This housing holds the drive that turns a robot's tool, and tilts ±130° between two cheeks at y ±102. Datum: wrist centre, x toward the tool.

- At x 130: tool reducer with a 154 mm spigot 33 deep, 192 flange, 12 M8 on a 174 circle.
- Behind it: the motor, with a 110 mm square flange, then a body 104 across, back to x −88.
- At y 72: tilt reducer's output, with a 60 mm pilot, nine M10 on a 114 circle, in threes 19° apart, and three 10 mm dowels for the angle. Its fixed case, 194 mm across, reaches in to y 84.
- At y −72: hollow trunnion with a 56 mm pilot and six M6 on a 67 circle; the motor's lead leaves through its 50 mm bore.
- At x 115, y 94: a cable guide on two M5, 22 apart.
- At x 115, z 97: a reamed 10 mm hole for the gauges that set the zero of tilt and tool.

The fork's back runs through (x, z) = (−150, 0), (−158, ±26), (−204, ±84). Peak tilting torque is 2.7 kN m. Coolant and chips. 1,500 yearly.

The housing is a closed pot round the motor with machined faces on three sides, so it is sand-cast in ductile iron round one core that comes in from the front. The side walls beside the motor's body are 11 mm thick and the rear wall is 10. A square pocket behind the reducer's seat makes room for the motor's flange.

The nose has to be 194 mm across to hold the reducer's screws, and it is this part's closest point to the fork. Its edge lies 162 mm from the wrist centre. At 130° it swings to x −158, z 37, where the fork's back is at −167. Square to that slanting face, 7 mm stay free. Beside the nose it is tighter: 102 − 97 = 5 mm to the cheek at y −102, and at y 102 the cable guide's 5 mm foot on its flat leaves 102 − 94 − 5 = 3 mm. Tightest is the tilt reducer's fixed case: a recess 200 mm across, cut into the nose's flank down to y 83, clears its end by 84 − 83 = 1 mm and its rim by (200 − 194) / 2 = 3 mm.

The M10 screws carry the torque by friction. Should the face slip, the three dowels take 2,700 / (3 × 0.057) = 16 kN each, or 200 MPa. They enter radial slots, so that only the pilot centres. The cable guide gets a flat milled on the nose.

The part in FreeCAD (millimetres):

```python
"""Tilting housing."""

import math
import FreeCAD as App
import Part
from FreeCAD import Vector

UP = Vector(0, 0, 1)
FAR, NEAR = Vector(0, 1, 0), Vector(0, -1, 0)
FRONT, REAR = Vector(1, 0, 0), Vector(-1, 0, 0)
STOCK = 4  # on their machined faces
PITCH = {5: 0.8, 8: 1.25, 10: 1.5}
TAP_DRILL = {5: 4.2, 8: 6.8, 10: 8.5}
ZERO_D = 10
PILOT_DEPTH = 6
MOTOR_SQUARE = 110
MOTOR_ACROSS = 104  # flats of the octagonal body
REDUCER_5_SPIGOT, REDUCER_5_CARRIER, REDUCER_5_PILOT = 194, 166, 60
REDUCER_5_PCD = 114
REDUCER_6_SPIGOT, REDUCER_6_BACK, REDUCER_6_PCD = 154, 19, 174
TILT_SIDE = 72
TILT_FACE = 130
TILT_REAR = -104
TILT_NOSE_R = 97
TILT_BOSS_D = 140
MOTOR_PLATE_T = 14
TRUNNION_BORE, TRUNNION_PILOT = 50, 56
FAIRLEAD_BRACKET_AT = Vector(TILT_FACE - 15, 94, 0)


def polar(r, angle):
    return r * math.cos(math.radians(angle)), r * math.sin(math.radians(angle))


def outline(polygon, inset=0):
    """The wire of a convex polygon (x, y, radius) that runs counter-clockwise, drawn in by the inset."""
    bows = []
    for a, b, c in zip(polygon[-1:] + polygon[:-1], polygon, polygon[1:] + polygon[:1]):
        corner = Vector(b[0], b[1], 0)
        u = (Vector(a[0], a[1], 0) - corner).normalize()
        v = (Vector(c[0], c[1], 0) - corner).normalize()
        centre = corner + (u + v) * (b[2] / abs(u.cross(v).z))
        r = b[2] - inset
        bows.append([centre + Vector(-u.y, u.x, 0) * r,
                     centre - (u + v).normalize() * r,
                     centre + Vector(v.y, -v.x, 0) * r])
    edges = []
    for p, q in zip(bows, bows[1:] + bows[:1]):
        edges.append(Part.Arc(*p).toShape())
        edges.append(Part.LineSegment(p[2], q[0]).toShape())
    return Part.Wire(edges)


def oblong(x0, x1, y0, y1, r):
    return [(x0, y0, r), (x1, y0, r), (x1, y1, r), (x0, y1, r)]


def spun(profile, axis):
    """Revolves a profile (x, y) about an axis through the origin."""
    points = [Vector(x, y, 0) for x, y in profile]
    return Part.Face(Part.makePolygon(points + points[:1])).revolve(Vector(0, 0, 0), axis, 360)


def prism(polygon, height, taper=0, edge=0):
    """An outline raised from the XY plane, with draft and a rounded top edge."""
    if taper:
        top = outline(polygon, height * math.tan(math.radians(taper)))
        block = Part.makeLoft([outline(polygon), top.translated(UP * height)], True, True)
    else:
        block = Part.Face(outline(polygon)).extrude(UP * height)
    if edge:
        block = block.makeFillet(edge, [e for e in block.Edges if e.CenterOfMass.z > height - 0.01])
    return block


def cone(at, way, d, height, draft=3):
    """A cast boss."""
    return Part.makeCone(d / 2, d / 2 - height * math.tan(math.radians(draft)), height, at, way)


def tapped(at, way, m, depth):
    """A blind thread and its tap drill; way points out of the metal."""
    return [Part.makeCylinder(m / 2, depth, at, way * -1),
            Part.makeCylinder(TAP_DRILL[m] / 2, depth + 2 * PITCH[m], at, way * -1)]


def slot(r, angle, width, depth):
    """A slot in the joint face that runs 1 mm each way along the radius."""
    w, y = width / 2, TILT_SIDE - depth
    a, b = r - 1, r + 1
    wire = Part.Wire([
        Part.LineSegment(Vector(a, y, -w), Vector(b, y, -w)).toShape(),
        Part.Arc(Vector(b, y, -w), Vector(b + w, y, 0), Vector(b, y, w)).toShape(),
        Part.LineSegment(Vector(b, y, w), Vector(a, y, w)).toShape(),
        Part.Arc(Vector(a, y, w), Vector(a - w, y, 0), Vector(a, y, -w)).toShape(),
    ])
    return Part.Face(wire).extrude(FAR * depth).rotated(Vector(0, 0, 0), FAR, angle)


def tilt_skin():
    # drawn both ways from the parting y = 0
    side = prism([(TILT_REAR, -68, 44), (96, -76, 12), (96, 76, 12), (TILT_REAR, 68, 44)], 66, taper=2, edge=22)
    near = side.rotated(Vector(0, 0, 0), FRONT, 90)
    far = side.rotated(Vector(0, 0, 0), FRONT, -90)
    skin = near.fuse(far).removeSplitter()
    nose = spun([(50, 0), (50, 68), (72, 80), (86, 84), (100, TILT_NOSE_R), (TILT_FACE, TILT_NOSE_R), (TILT_FACE, 0)], FRONT)
    skin = skin.fuse(nose).removeSplitter()
    bosses = [cone(Vector(0, 40, 0), FAR, TILT_BOSS_D, TILT_SIDE + STOCK - 40),
              cone(Vector(0, -40, 0), NEAR, 102, TILT_SIDE + STOCK - 40)]
    return skin.fuse(bosses).removeSplitter()


def tilt_room():
    half, flange = MOTOR_ACROSS / 2 + 3, MOTOR_SQUARE / 2 + 3
    mouth = App.Placement(Vector(100, 0, 0), App.Rotation(Vector(0, 1, 0), -90))
    body = prism(oblong(-half - 3, half + 3, -half, half, 28), 90 - TILT_REAR, edge=26)
    recess = prism(oblong(-flange, flange, -flange, flange, 10), 27)  # round the motor's flange and its screws
    body = body.transformed(mouth.toMatrix())
    recess = recess.transformed(mouth.toMatrix())
    r = REDUCER_6_SPIGOT / 2 - 3
    front = spun([(82, 0), (82, 54), (98, r), (TILT_FACE + 20, r), (TILT_FACE + 20, 0)], FRONT)
    return body.fuse(recess).removeSplitter().fuse(front).removeSplitter()


cuts = []

# reducer seat
r, depth = REDUCER_6_SPIGOT / 2, REDUCER_6_BACK + MOTOR_PLATE_T + 1
cuts.append(spun([(TILT_FACE, 0), (TILT_FACE, r + 1), (TILT_FACE - 1, r), (TILT_FACE - depth, r), (TILT_FACE - depth, 0)], FRONT))

# room for the reducer's nose, joint face
cuts.append(Part.makeCylinder(REDUCER_5_SPIGOT / 2 + 3, 15, Vector(0, TILT_SIDE + 11, 0), FAR))
cuts.append(Part.makeCylinder(REDUCER_5_CARRIER / 2 + 1, 12, Vector(0, TILT_SIDE, 0), FAR))

# reducer pilot
r = REDUCER_5_PILOT / 2
cuts.append(spun([(0, TILT_SIDE), (r + 1, TILT_SIDE), (r, TILT_SIDE - 1), (r, TILT_SIDE - PILOT_DEPTH), (0, TILT_SIDE - PILOT_DEPTH)], FAR))

# dowel slots
cuts += [slot(REDUCER_5_PCD / 2, angle, 10.05, 13) for angle in (0, 120, 240)]

# bracket face and threads
cuts.append(Part.makeBox(48, TILT_NOSE_R + 1 - FAIRLEAD_BRACKET_AT.y, 60, FAIRLEAD_BRACKET_AT + Vector(-21, 0, -30)))
for z in (-11, 11):
    cuts += tapped(FAIRLEAD_BRACKET_AT + Vector(0, 0, z), FAR, 5, 9)

# trunnion face, trunnion pilot, cable way
cuts.append(Part.makeCylinder(52, STOCK, Vector(0, -TILT_SIDE, 0), NEAR))
r = TRUNNION_PILOT / 2
cuts.append(spun([(0, -TILT_SIDE), (r + 0.5, -TILT_SIDE), (r, -TILT_SIDE + 0.5), (r, -TILT_SIDE + 5), (0, -TILT_SIDE + 5)], FAR))
cuts.append(Part.makeCylinder(TRUNNION_BORE / 2, 18, Vector(0, -TILT_SIDE, 0), FAR))

# threads for the reducer's case screws
for k in range(12):
    y, z = polar(REDUCER_6_PCD / 2, 15 + k * 30)
    cuts += tapped(Vector(TILT_FACE, y, z), FRONT, 8, 17)

# threads for the screws through the other reducer
for post in (60, 180, 300):
    for k in (-1, 0, 1):
        x, z = polar(REDUCER_5_PCD / 2, post + k * 19)
        at = Vector(x, TILT_SIDE, z)
        if abs(z) < MOTOR_ACROSS / 2:
            cuts.append(Part.makeCylinder(5, 30, at, NEAR))
        else:  # the outer two are blind
            cuts += tapped(at, FAR, 10, 20)

# trunnion threads
for k in range(6):
    x, z = polar(67 / 2, k * 60)
    cuts.append(Part.makeCylinder(3, 17, Vector(x, -TILT_SIDE, z), FAR))

# zero hole
cuts.append(Part.makeCylinder(ZERO_D / 2, 13, Vector(TILT_FACE - 15, 0, TILT_NOSE_R - 12), UP))

housing = tilt_skin().cut(tilt_room()).removeSplitter()
housing = housing.cut(cuts).removeSplitter()

result = housing
Part.show(result)
```
